Fixed foot of a surveying instrument. Heights are from its seat.

Below: a register 76 mm across, 4 deep; three M6 locating feet on radius 32 at -90°, 30° and 150°; dust caps, 14.5 mm across and up to 13.5 high, on radius 60.6 at the same angles.

Above: a spindle with a 30 mm pilot, face at 8.5, four M4 threads on radius 20.5, from 45°; motor windings down to 17, radius 40.3; a turning sleeve, 92 across, for a 92 × 100 × 4 lip seal; a turning skirt, underside at 33.5, with a 117 mm recess.

Centre: a 14 mm plummet, three M2 screws on radius 10.2, from 30°. Back (90°): an M12 × 1 socket with a 15 mm flange, at 21. A cable clip takes an M3 screw at (7, 33.5).

Load: 160 N of lift through the feet, 0.6 N m. Rain. 1,000 a year.

Nearly everything here is round about one axis, so the part is turned from 6061-T6, then drilled and anodised.

The floor is 8.5 mm thick: it meets the spindle's face and gives the M6 feet a deep thread, at 53 N each. A 3 mm deep pilot centres the spindle, and its screw heads sink 4.5 mm into the underside.

Outside, the waist stays at 51.5 to 52.2 mm radius beside the dust caps, about 2.4 mm clear, and flares to 60 mm above them.

Against rain, a lip 115 mm across rises 2 mm into the skirt's recess with 1 mm of gap. Behind it sits the seal in a 100 mm seat. Three notches, 3 mm wide, drain what the seal stops.

The socket needs a flat face on a tapering wall. A 16 mm spot face, 52 mm from the axis, leaves 3.2 mm of wall for the thread. At 52 mm it cuts fully all round, so the seal has no gap.

The model, in build123d:

```python
"""Cone. Its axis is z, and its seat lies at z = 50.5, so heights here are 50.5 more than those from the seat."""

import math
from build123d import *

PLAY = 0.05  # running and slip fits
CLEAR = {2: 2.4, 2.5: 2.9, 3: 3.4, 4: 4.5, 6: 6.6}  # clearance holes


def slope(angle):
    return math.tan(math.radians(angle))


def polar(radius, angle):
    return radius * math.cos(math.radians(angle)), radius * math.sin(math.radians(angle))


def circle_of(radius, count, start=0):
    return [polar(radius, start + k * 360 / count) for k in range(count)]


def level(z):
    return Plane.XY.offset(z)


def facing(y):
    """The plane of (x, z) at y; its normal points to -y."""
    return Plane.XZ.offset(-y)


def oblong(u0, u1, v0, v1, radius=0):
    return [(u0, v0, radius), (u1, v0, radius), (u1, v1, radius), (u0, v1, radius)]


def corners_of(points):
    """Each corner with the unit vectors toward its neighbours, and its radius."""
    spots = [Vector(p[0], p[1]) for p in points]
    for k, p in enumerate(points):
        yield spots[k], (spots[k - 1] - spots[k]).normalized(), (spots[(k + 1) % len(spots)] - spots[k]).normalized(), p[2] if len(p) > 2 else 0


def outline(points, plane=Plane.XY):
    """A face through corners (u, v). A third number rounds that corner or, if negative, chamfers it."""
    runs = []
    for at, back, on, radius in corners_of(points):
        half = math.radians(back.get_angle(on)) / 2
        leg = radius / math.tan(half) if radius > 0 else -radius
        middle = at + (back + on).normalized() * (radius / math.sin(half) - radius) if radius > 0 else None
        runs.append((at + back * leg, middle, at + on * leg))
    edges = []
    for (start, middle, end), following in zip(runs, runs[1:] + runs[:1]):
        if (end - start).length > 1e-6:
            edges.append(Edge.make_line(start, end) if middle is None else Edge.make_three_point_arc(start, middle, end))
        if (following[0] - end).length > 1e-6:
            edges.append(Edge.make_line(end, following[0]))
    return Face(Wire(edges)).moved(plane.location)


def inset(points, by):
    """The corners of an anticlockwise outline moved inward; outward if negative."""
    moved = []
    for at, back, on, radius in corners_of(points):
        first, second = Vector(back.Y, -back.X), Vector(-on.Y, on.X)
        to = at + (first + second) * (by / (1 + first.dot(second)))
        moved.append((to.X, to.Y, max(radius - math.copysign(1, on.cross(back).Z) * by, 0.3) if radius > 0 else radius))
    return moved


def prism(points, plane, length, draft=0):
    """An anticlockwise outline raised from its plane, narrowing by the draft."""
    with BuildPart() as raised:
        if draft:
            loft([outline(points, plane), outline(inset(points, abs(length) * slope(draft)), plane.offset(length))], ruled=True)
        else:
            extrude(outline(points, plane), length, dir=plane.z_dir)
    return raised.part


def peg(plane, spots, d, length, draft=0, mode=Mode.ADD):
    """Round bosses, or holes with mode SUBTRACT, from a plane; d is the diameter at the plane."""
    tip, start = d / 2 - abs(length) * slope(draft), plane if length > 0 else Plane(plane.origin, plane.x_dir, -plane.z_dir)
    places = [Plane(plane.from_local_coords(spot), start.x_dir, start.z_dir) for spot in spots]
    add([Solid.make_cone(d / 2, tip, abs(length), place) if draft else Solid.make_cylinder(d / 2, abs(length), place) for place in places], mode=mode)


def drill(plane, spots, d, depth, draft=0):
    peg(plane, spots, d, depth, draft, Mode.SUBTRACT)


def spun(profile):
    """A half section (radius, z) turned about z."""
    with BuildPart() as round_part:
        revolve(outline(profile, Plane.XZ), Axis.Z)
    return round_part.part


REGISTER_D = 76
REGISTER_Z = 50.5
FEET = circle_of(32, 3, -90)
CONE_OUTSIDE = [(REGISTER_D / 2 - PLAY, 56.3), (46, 56.3), (51.5, 59.5), (53, 69), (60, 83)]  # radius, height
CONE_FLOOR, SPINDLE_PILOT = 59, 30
PLUMMET_BORE = 14.4
PLUMMET_SCREWS = circle_of(10.2, 3, 30)
PLUMMET_TAP_DEPTH = 3.5
SPINDLE_SCREWS = circle_of(20.5, 4, 45)
SOCKET_Z, SOCKET_D, SOCKET_Y, SOCKET_SEAT_D = 71.5, 12, 52, 16  # the seat is flat all round, for the socket's seal
CLIP_SCREW = (7, 33.5)
PAN_SEAL, CONE_TOP, CONE_LIP, DRAINS, DRAIN_W = (92, 100, 4), CONE_OUTSIDE[-1][1], (55.5, 57.5, 86), (30, 150, 270), 3
CONE = [(PLUMMET_BORE / 2, REGISTER_Z), (REGISTER_D / 2 - PLAY, REGISTER_Z, -0.8), *CONE_OUTSIDE, (CONE_LIP[1], CONE_TOP), (CONE_LIP[1], CONE_LIP[2]), (CONE_LIP[0], CONE_LIP[2]), (CONE_LIP[0], CONE_TOP),
        (PAN_SEAL[1] / 2, CONE_TOP, -0.5), (PAN_SEAL[1] / 2, CONE_TOP - PAN_SEAL[2]), (48.8, CONE_TOP - PAN_SEAL[2]), (48.8, CONE_FLOOR + 3), (46, CONE_FLOOR),
        (SPINDLE_PILOT / 2, CONE_FLOOR), (SPINDLE_PILOT / 2, CONE_FLOOR - 3), (PLUMMET_BORE / 2, CONE_FLOOR - 3)]

with BuildPart() as cone:
    add(spun(CONE))
    drill(level(REGISTER_Z), FEET, 6, CONE_FLOOR - REGISTER_Z)
    drill(level(REGISTER_Z), SPINDLE_SCREWS, CLEAR[4], CONE_FLOOR - REGISTER_Z)
    drill(level(REGISTER_Z), SPINDLE_SCREWS, 8, 4.5)
    drill(level(REGISTER_Z), PLUMMET_SCREWS, 2, PLUMMET_TAP_DEPTH)
    drill(level(CONE_FLOOR), [CLIP_SCREW], 3, -5.5)
    add([prism(oblong(CONE_LIP[0] - 1, CONE_LIP[1] + 1, -DRAIN_W / 2, DRAIN_W / 2), level(CONE_TOP), 4).rotate(Axis.Z, turn) for turn in DRAINS], mode=Mode.SUBTRACT)
    drill(facing(40), [(0, SOCKET_Z)], SOCKET_D, -25)
    drill(facing(SOCKET_Y), [(0, SOCKET_Z)], SOCKET_SEAT_D, -12)

result = cone.part
```
